A spring balancer relieves a robot's lower arm by pulling on a pin in the arm's foot. This part joins the balancer's rod to the bearing on that pin.

Datum: the pin's axis.
- Bearing: 80 mm outside, 40 mm wide, pressed in.
- Rod: M33 x 2 end, entering 44 mm, with a 45 mm shoulder that seats 115 mm from the datum. The shoulder's root has a small radius.
- The slot in the arm's foot is 46 mm wide.
- Pull: 64 to 97 kN, at every stroke. The rod is tightened to a preload of 130 kN and must not unscrew.

Need: 200 a year.

A flat shape with two holes from its edges suits plate, so the eye is flame-cut from 40 mm S355. It is as thick as the bearing is wide and has 3 mm of room on each side of the slot.

The head is about 124 mm across. Beside the 80 mm seat that leaves two walls of 22 x 40 mm, which carry 97 kN at 55 MPa. The neck is 60 mm wide; round the M33 thread 1,545 mm² remain, or 63 MPa. The thread leaves only 3.5 mm to each flat face, so it is drilled and tapped in a jig.

The neck's end is milled square at 115 mm, because the rod's shoulder is preloaded against it. A 35 mm recess, 2.5 mm deep, clears the radius at the rod's root. An M8 set screw from the side locks the rod's thread. The seat is bored 0.03 mm under the bearing's size.

CAD program (CadQuery, mm):

```python
"""Balancer eye."""

import cadquery as cq

STOCK = 3
LEAD_IN = 0.8
TIGHT = 0.03
PITCH = {8: 1.25, 33: 2}
EYE_NECK = 115
EYE_OUTER, EYE_WIDTH = 80, 40

EYE_THREAD = 33
RELIEF_D = 30
RELIEF_R = 2.5
SET_SCREW = 8

corners = [(-62, -62), (36, -62), (75, -30), (EYE_NECK + 2, -30), (EYE_NECK + 2, 30), (75, 30), (36, 62), (-62, 62)]
corner_radii = {-62: 60, 36: 60, 75: 40, EYE_NECK + 2: 3}  # by the x of the corner

body = cq.Workplane("XY").polyline(corners).close().extrude(EYE_WIDTH)
for x, r in corner_radii.items():
    body = body.edges("|Z").filter(lambda e: abs(e.Center().x - x) < 0.01).fillet(r)

# neck
height = STOCK + 1
body = body.cut(cq.Workplane("XY").box(height, 70, 50).translate((EYE_NECK + height / 2, 0, EYE_WIDTH / 2)))

# bearing seat, with a lead-in at both ends
body = (
    body.faces(">Z").workplane(origin=(0, 0, 0)).hole(EYE_OUTER - TIGHT)
    .edges(cq.selectors.BoxSelector((-1, -1, -1), (1, 1, EYE_WIDTH + 1)))
    .chamfer(LEAD_IN)
)

# mouth and rod thread
eye_mouth = cq.Workplane("YZ", origin=(EYE_NECK, 0, EYE_WIDTH / 2))
mouth = eye_mouth.circle(RELIEF_D / 2 + RELIEF_R).extrude(-RELIEF_R)
rod_thread = eye_mouth.circle(EYE_THREAD / 2).extrude(-46)
rod_core = eye_mouth.circle((EYE_THREAD - PITCH[EYE_THREAD]) / 2).extrude(-46 - 3 * PITCH[EYE_THREAD])
body = body.cut(mouth.union(rod_thread).union(rod_core))

# set screw, into the rod thread
set_screw = cq.Workplane("XZ", origin=(EYE_NECK - 21, 30, EYE_WIDTH / 2)).circle(SET_SCREW / 2).extrude(17)

result = body.cut(set_screw)
```
